A ring that pushes yarn packages along a mandrel stands ahead of the frame that drives it, and four struts bridge the gap of 186 mm. Seen from the mandrel's axis they sit at ±47 mm across and ±45 in height. At the rear each meets the edge of a plate 14 mm thick, from which an M6 stud projects 13 mm; in front, an M6 screw comes through the ring's plate and projects 10.4 mm. The mandrel is 74 mm across. Together they pass on up to 440 N and hold up 0.4 kg. With four to a machine, 160 are needed a year.

At 110 N each the load is slight: on a 14 mm rod it makes under 1 MPa, and buckling lies near 37 kN. The diameter follows the seat instead, since 14 mm covers the full thickness of the plate's edge and leaves 4 mm of wall round an M6 thread. The rods stand 21 mm clear of the mandrel.

Round 6061 bar keeps the moving mass low. It is sawn, then faced to 186 mm and tapped at both ends in a collet. All four must be equally long, or the ring would stand askew.

Both threads are M6, 15 mm deep, so neither stud nor screw reaches the bottom. A round rod gives a spanner no hold, so a 4.5 mm cross hole at mid-length takes a tommy bar to tighten it on its stud. It is anodised.

The part in build123d (millimetres):

```python
"""Push rod. Four of them carry the stripper plate ahead of the frame; a tommy bar tightens each on its stud. Origin: its rear end."""

import math
from build123d import *

X = Vector(1, 0, 0)
Z = Vector(0, 0, 1)
IN_FACE = (Align.CENTER, Align.CENTER, Align.MAX)
PITCH = {3: 0.5, 4: 0.7, 5: 0.8, 6: 1.0, 8: 1.25}
TAP_DRILL = {3: 2.5, 4: 3.3, 5: 4.2, 6: 5.0, 8: 6.8}
SLIDE_Y = -124
SLIDE_T = 20
SLIDE_FRONT = SLIDE_Y - SLIDE_T
FLANGE_T = 15
MANDREL_L = 1110
MANDREL_Y = SLIDE_FRONT - FLANGE_T
NOSE_L = 25
NOSE_Y = MANDREL_Y - MANDREL_L
PULLEY_Y = -294
STRIP_STROKE = 640
FRAME_NOTCH_R = 75
FRAME_NOTCH_Z = 41
FRAME_LEAN = 66
FRAME_REAR = -round(math.sqrt(FRAME_NOTCH_R**2 - FRAME_NOTCH_Z**2))
BRIDGE_L = 140
FRAME_FRONT = FRAME_REAR - BRIDGE_L
FRAME_FACE = FRAME_FRONT + FRAME_LEAN
PUSH_PLATE = (108, 124, 12)
RING_T = 25
PUSH_ROD_D, PUSH_ROD_L = 14, PULLEY_Y + FRAME_FACE - STRIP_STROKE - PUSH_PLATE[2] - RING_T - (NOSE_Y - NOSE_L)  # the ring stops flush with the nose


def facing(normal, points):
    """Places on a face, with z pointing out of the metal."""
    return [Plane(p, z_dir=normal).location for p in points]


def drilled(places, d, depth):
    with Locations(*places):
        Cylinder(d / 2, depth, align=IN_FACE, mode=Mode.SUBTRACT)


def blind_thread(places, size, depth):
    drilled(places, size, depth)
    drilled(places, TAP_DRILL[size], depth + 3 * PITCH[size])


with BuildPart() as p:
    with BuildSketch():
        Circle(PUSH_ROD_D / 2)
    extrude(amount=PUSH_ROD_L)
    blind_thread(facing(Z, [(0, 0, PUSH_ROD_L)]) + facing(-Z, [(0, 0, 0)]), 6, 15)
    drilled(facing(X, [(PUSH_ROD_D / 2, 0, PUSH_ROD_L / 2)]), 4.5, PUSH_ROD_D)

result = p.part
```
